- Job: the round wall of a cryopump's vacuum vessel. The pump hangs inlet-up under a chamber's gate valve.
- Lower end, height 0: stands on the raised rim of a 304L base plate, 203.2 mm outside. The rim's width can be turned to suit. No crevice may face the vacuum here.
- Upper end: enters a 304L flange with a 203.5 mm socket. The socket's mouth is at 340 mm and its floor at 346 mm.
- Inside stands a cold shield 188 mm across, with rivet heads reaching 191 mm. Keep 3 mm clear all round.
- The mouth must let in 4,000 l/s of water vapour, which arrives at 14.7 l/s per cm².
- Load: 1 bar from outside with a margin of 3 on buckling, and a 20 kg pump hanging from the flange.
- Vacuum 1e-8 mbar, bakes to 60 °C.
- 400 a year.

The rim and socket settle the outside at 203.2 mm and the length at 346 mm, so the wall is the real choice. I take 2 mm. Counting no help from the ends, it buckles at 2 × 193,000 / 0.91 × (2 / 203.2)³ = 0.4 MPa, or 4 bar, which covers the margin of 3. By the same sum 1.5 mm gives only 1.7 bar.

The bore is then 199.2 mm. Its 311.7 cm² admits 311.7 × 14.7 = 4,580 l/s, and it clears the rivet heads by 4 mm.

The material is 304L, like both neighbours, so it welds to them directly and outgasses little. At 400 a year a flat blank is laser-cut, rolled and seam-welded, then polished. That needs no special tube size and no tooling. The ends stay plain and square: the lower one is butt-welded right through to a rim of the same 2 mm, which leaves no crevice, and the upper one slides 6 mm into the socket.

The model, in CadQuery:

```python
"""Vessel tube."""

import cadquery as cq

BASE_Z = 164
BASE_RIM = 10
VESSEL_D, VESSEL_T = 203.2, 2
VESSEL_BORE = VESSEL_D - 2 * VESSEL_T
FLANGE_Z = 514
FLANGE_SOCKET = 6
VESSEL_L = FLANGE_Z + FLANGE_SOCKET - BASE_Z - BASE_RIM

result = (
    cq.Workplane("XY")
    .circle(VESSEL_D / 2)
    .circle(VESSEL_BORE / 2)
    .extrude(VESSEL_L)
)
```
